- Job: close the gap in front of a floor-washing robot's wet roller, so that it doesn't throw water forward under the belly.
- Datum: robot's centre on the floor; y rearward, z up.
- Roller: 54 mm across, axis at y = 60, z = 27, from x = -132.5 to 120. It must not be touched.
- Bottom cover: 3 mm thick, inner face at z = 13, rear edge at y = 30. Its wheel openings end at y = 25.5, and the strip must not reach into them. Four pegs, 2.4 mm across and 1.9 high, stand on it at x = ±25 and ±70, y = 27.8.
- A chassis rib comes down to z = 15 above the cover, from y = 26.9 to 29.4.
- The robot crosses 12 mm door sills, which strike whatever hangs lower.
- Wash water, detergent and grit; 50,000 a year.

The strip must hang low enough to catch spray, yet give way to a sill. That calls for a soft lip, so it is moulded in TPE.

A 2 mm flange would fill the space between cover and chassis rib exactly, so the closed cover would keep it on its pegs but not squeeze it. A sill could then drag out its ends, which reach 48 and 64 mm beyond the outer pegs. The flange is therefore 2.3 mm thick: closing the cover squeezes it by up to 0.3 mm and clamps it. Its four 2 mm holes are stretched over the 2.4 mm pegs and hold it until then.

Behind the cover's edge, with 0.3 mm of gap, the lip hangs down to 7 mm above the floor. It is 1.5 mm thick, and on a level floor the strip stays 3.5 mm from the pile.

A lip that slopes back to 4 mm above the floor would touch the roller on a sill. Lifted by about 2 mm, its tip would meet the pile; folded up level with the cover's underside, at z = 10, it would reach y = 43, and the pile begins there at y = 39. The hanging lip is 6 mm long below the flange. Folded back to the same height, even straight from its root, it ends with its upper corner at y = 36.9 and z = 11.4, 0.9 mm short of the pile; one more millimetre of lip would use up that gap. The price is a little spray: it stops what rises at more than 15 degrees, and the sloping lip would stop it from 13.

The strip is 252 mm long, nearly the roller's length. The mould's parting steps down along the lip, which leans back by 0.1 mm as its draft, so no slide is needed.

The model, in FreeCAD, shows the flange before the cover squeezes it:

```python
"""Roller strip."""

import FreeCAD as App
import Part
from FreeCAD import Vector

WALL = 3  # the bottom cover's thickness
FLANGE_T = 2.3  # in a space of 2, so that the closed cover clamps it
SEAM = 0.3


def both(*places):
    """Each place on the left side, and its twin on the right."""
    return [(side * x, y) for x, y in places for side in (1, -1)]


BELLY_Z = 10
COVER_Y = 30  # rear edge of the bottom cover
WELL_BACK = 25.5  # rear edge of the wheel openings, 2 clear of the swinging tyre
STRIP_FROM, STRIP_TO = -134, 118
LIP_T, LIP_Z = 1.5, 7  # folded back by a sill, it ends 0.9 short of the roller's pile
LIP_LEAN = 0.1  # toward the rear at its tip, as draft for both faces
STRIP_PEGS = both((25, 27.8), (70, 27.8))

inside = BELLY_Z + WALL
front, back = COVER_Y + SEAM, COVER_Y + SEAM + LIP_T
lip = [(WELL_BACK, inside), (front, inside), (front + LIP_LEAN, LIP_Z), (back + LIP_LEAN, LIP_Z), (back, inside + FLANGE_T), (WELL_BACK, inside + FLANGE_T)]
outline = Part.makePolygon([Vector(STRIP_FROM, y, z) for y, z in lip + lip[:1]])
strip = Part.Face(outline).extrude(Vector(STRIP_TO - STRIP_FROM, 0, 0))
strip = strip.cut([Part.makeCylinder(1, FLANGE_T, Vector(x, y, inside)) for x, y in STRIP_PEGS])

result = strip
Part.show(result)
```
